- Squeezes a slit sleeve onto a 19 mm motor shaft so that friction carries 7.17 Nm peak. It turns at 3,000 rpm and must be balanced.
- Zero is the motor's mounting face; x and y start at the axis.
- Sleeve: 28 mm outside, from 6 to 21, with 2.2 mm slits at +y and -y up to 20.5. A 30 mm shoulder begins at 21.
- The collar spins inside a 56 mm bore.
- It is tightened from outside with a hex key through a 14 mm hole in the +x wall, centred 15 from the motor's face and at y = -15. The screw must still face that hole after the joint has been loosened.
- The sleeve's keyway, at +x, adds to the imbalance.
- 3,000 a year.

The key arrives from the side and off the centre line, so the collar has one slit and a tangent M5 screw at y = -17.6, within reach of the hole. A screw drawn to 6 kN gives about 0.12 x 2π x 6,000 x 0.0095 = 43 Nm of grip, less what it takes to bend the sleeve. That is about six times the peak.

The collar is C45, turned from tube, 50 mm outside and 12 mm wide. This leaves 3 mm all round in the 56 mm bore. The screw's hole leaves 0.9 mm of wall to the bore at its nearest, as close as I want it. A counterbore sinks most of the head.

Opposite the slit is a 2 mm hole for a spring pin that reaches into the sleeve's own slit and keeps the collar from slipping round, so turning the shaft brings the screw to the access hole. Three 5.5 mm holes on the side away from the slit, the counterbore and the keyway restore the balance.

CAD program (FreeCAD, mm):

```python
"""Clamp collar. z = 0 is its face toward the motor, 9 mm from the motor's mounting face; z runs away from the motor."""

import FreeCAD as App
import Part
from FreeCAD import Vector
from math import cos, radians, sin

LEAD = 0.5  # chamfer on the edges of the bore and of the outside
CLEAR = {2: 2.4, 3: 3.4, 4: 4.5, 5: 5.5, 6: 6.6}  # clearance holes
SPRING_PIN = 2
SLEEVE_D = 28
COLLAR_D = 50
COLLAR_WIDTH = 12
COLLAR_SLIT = 2
COLLAR_SCREW = 17.6
COLLAR_SEAT = 7.5
COLLAR_BORE = 9
BALANCE_HOLE, BALANCE_ANGLES = 5.5, (75, 114, 153)  # in the collar, against its slit and counterbore and the keyways


def polar(radius, angle):
    return radius * cos(radians(angle)), radius * sin(radians(angle))


BALANCE_HOLES = [polar((SLEEVE_D + COLLAR_D) / 4, a) for a in BALANCE_ANGLES]

collar = Part.makeCylinder(COLLAR_D / 2, COLLAR_WIDTH).cut(Part.makeCylinder(SLEEVE_D / 2, COLLAR_WIDTH))
collar = collar.makeChamfer(LEAD, [e for e in collar.Edges if isinstance(e.Curve, Part.Circle)])

cuts = []
for start, d, way in ((COLLAR_SEAT, COLLAR_BORE, 1), (0, CLEAR[5], 1), (0, 5, -1)):
    cuts.append(Part.makeCylinder(d / 2, COLLAR_D, Vector(start, -COLLAR_SCREW, COLLAR_WIDTH / 2), Vector(way, 0, 0)))
cuts.append(Part.makeBox(COLLAR_SLIT, COLLAR_D, COLLAR_WIDTH, Vector(-COLLAR_SLIT / 2, -COLLAR_D, 0)))
cuts.append(Part.makeCylinder(SPRING_PIN / 2, COLLAR_D, Vector(0, 0, COLLAR_WIDTH / 2), Vector(0, 1, 0)))
for x, y in BALANCE_HOLES:
    cuts.append(Part.makeCylinder(BALANCE_HOLE / 2, COLLAR_WIDTH + 2, Vector(x, y, -1)))

for tool in cuts:
    collar = collar.cut(tool)

result = collar.removeSplitter()
Part.show(result)
```
